Lies between a motor controller's circuit board and the floor of its aluminium case; it carries the board, leads off its heat and keeps it from touching metal.

- Datum: the board's origin, in the board's plan.
- Board: 82 × 35 mm, from x = -39 to 43, y = ±17.5.
- Case floor: flat, 36 mm wide.
- Wires are soldered through the board, and their joints stand out below it. Three motor wires, in 3 mm holes: x = 24, y = 8.5, -2.5 and -13.5. Two battery wires, in 3 mm holes: x = -26, y = ±3.6. Three signal wires: x = -31, y = 0 and ±4.
- The case is then filled with resin, which must reach every joint and leave no air.
- The board is slid in clear of the floor, then pressed down; from then on it must stay put while the case is filled.
- 24 V, 19 A. 300 a year.

Heat-conducting silicone does all three jobs: it conducts, insulates and gives way to an uneven board. With adhesive on both faces it also holds the board until the resin sets.

The sheet is 2 mm thick, which keeps trimmed solder joints off the case's floor. I cover most of the board: 70 × 30 mm, from x = -29 to 41, so the signal joints lie just outside it. At the sides and the front the pad stops 2 to 2.5 mm short of the board's edge, so that the resin closes all round it.

The motor joints get a slot 5 mm wide, 1 mm clear all round a 3 mm hole, and the battery joints a notch 12.2 mm wide. Both run out to the pad's edge. A closed hole would trap air under the board; an open one lets the resin flow in. A 4 mm strip past the slot's end keeps the pad in one piece for sticking down. A laser cuts it from sheet, so the outline needs no die.

The part in FreeCAD (millimetres):

```python
"""Thermal pad. In the board's plan; the rooms for the solder joints are open to the edge, so that the resin fills them."""

import FreeCAD as App
import Part
from FreeCAD import Vector

PAD_L, PAD_W, PAD_T, PAD_MIDDLE, PAD_ROOM = 70, 30, 2, 6, 5  # carries and insulates the board; the resin closes all round it
PHASE_PAD_X, PHASE_PAD_YS = 24, (8.5, -2.5, -13.5)
BATTERY_PAD_X, BATTERY_PAD_PITCH = -26, 7.2

pad = Part.makeBox(PAD_L, PAD_W, PAD_T, Vector(PAD_MIDDLE - PAD_L / 2, -PAD_W / 2, 0))

r = PAD_ROOM / 2
top = max(PHASE_PAD_YS)
right = Vector(PHASE_PAD_X + r, top, 0)
left = Vector(PHASE_PAD_X - r, top, 0)
arc = Part.Arc(right, Vector(PHASE_PAD_X, top + r, 0), left).toShape()
sides = Part.makePolygon([left, left - Vector(0, PAD_W, 0), right - Vector(0, PAD_W, 0), right])
phase_room = Part.Face(Part.Wire([arc] + sides.Edges)).extrude(Vector(0, 0, PAD_T))

battery_w = BATTERY_PAD_PITCH + PAD_ROOM
battery_room = Part.makeBox(2 * PAD_ROOM, battery_w, PAD_T,
                            Vector(BATTERY_PAD_X - r - PAD_ROOM, -battery_w / 2, 0))
upright = [e for e in battery_room.Edges if e.BoundBox.ZLength > PAD_T / 2]
battery_room = battery_room.makeFillet(r, upright)

result = pad.cut(phase_room).cut(battery_room)
Part.show(result)
```
